Each finger of a prosthetic hand can swing sideways, up to 10°, where its nylon stem lies on the aluminium frame. This part is the hinge between them.

- Frame: 3 mm thick, with a 5 mm hole.
- Stem: lies flat on the frame, with a 5 mm hole 2 mm deep in line with the frame's. A steel plate with an M3 thread closes the bottom of that hole.
- An M3 screw with a 7 mm head comes through the frame into that plate. It must be tight, and the finger must still swing.
- Full load: 49 N across the hinge, and about 230 N along it, pulling the stem off the frame.
- Water gets in, and the finger must come off for repair.
- Four a hand, 600 a year.

If the screw clamped the frame directly, it would either lock the finger or have to stay loose. A sleeve round the screw takes the clamping force instead. Frame and stem hole together are 5 mm deep; the sleeve is 5.05 mm long, so the tight screw leaves 0.05 mm for the frame to slide in. The 7 mm head overlaps the 5 mm hole and takes the pull that would lift the stem off.

The outside is 4.97 mm, a running fit in both holes, and the bore of 3.2 mm passes the M3 screw. Above its chamfer the sleeve bears on 1.7 mm of the stem's hole, so the load across the hinge presses the nylon with only 49 / (5 × 1.7) = 5.8 MPa.

It is turned from 303 stainless bar and faced to length, as the length is what sets the play. A 0.3 mm chamfer on the stem's end helps it find its hole.

The model, in FreeCAD:

```python
"""Splay pivot."""

import FreeCAD as App
import Part
from FreeCAD import Vector

PIVOT_D = 5
PIVOT_SINK = 2
FRAME_T = 3


def turned(profile):
    """Revolves a half section (radius, z) about z."""
    points = [Vector(r, 0, z) for r, z in profile]
    face = Part.Face(Part.makePolygon(points + points[:1]))
    return face.revolve(Vector(0, 0, 0), Vector(0, 0, 1), 360)


PIVOT_LENGTH = PIVOT_SINK + FRAME_T + 0.05
PIVOT_PROFILE = [(1.6, 0), (PIVOT_D / 2 - 0.3, 0), (PIVOT_D / 2 - 0.015, 0.3), (PIVOT_D / 2 - 0.015, PIVOT_LENGTH), (1.6, PIVOT_LENGTH)]

pivot = turned(PIVOT_PROFILE)

result = pivot
Part.show(result)
```
